Two parallel rods, 240 mm apart, guide the carriage of a rebar threading machine, and its spindle's torque of 750 N m loads them with 3.1 kN (750 N m / 0.24 m), up on one and down on the other. Measured from the outer face of the front support, each rod is held from 0 to 42 mm and from 668 to 710, and the carriage's bronze bushes and rubber wipers, which are pushed on over a rod's end at assembly, slide between 156 and 464; supports and bushes will be bored to suit the rod. Under that force it should bend by no more than about 0.3 mm; it works among coolant and steel scale, and 800 are needed a year.

Stiffness sets the diameter. Taken as simply supported over the 626 mm between the supports, a 50 mm rod bends 0.25 mm under 3.1 kN in the middle (F L³ / 48 E I). A 40 mm rod would bend 0.6. Strength is no issue: 3.1 kN x 626 mm / 4 gives 490 N m, or 40 N/mm².

The rod is bought as hardened, ground and plated shafting of tolerance h6. Its surface is ready for bronze bushes as sold: the hard skin resists scale that gets past the wipers, and the plating resists the coolant. Only sawing and chamfering remain.

- **Length:** 710 mm, flush with the outer faces of both supports, so it reaches right through each.
- **Ends:** a 2 mm chamfer brings the tip down to 46 mm, which leads it through the wipers without cutting their lips.
- **Shape:** plain, with no flats or threads, so either end can go first.

The model, in FreeCAD:

```python
"""Guide rod."""

import FreeCAD as App
import Part
from FreeCAD import Vector

LENGTH = 1050
ROD_D = 50
ROD_X = 340
CHAMFER = 2


def make_guide_rod():
    """Hardened, ground and plated shafting, h6 as sold."""
    rod = Part.makeCylinder(ROD_D / 2, LENGTH - ROD_X, Vector(0, 0, 0))
    rims = [e for e in rod.Edges if isinstance(e.Curve, Part.Circle)]
    return rod.makeChamfer(CHAMFER, rims)


result = make_guide_rod()
Part.show(result)
```
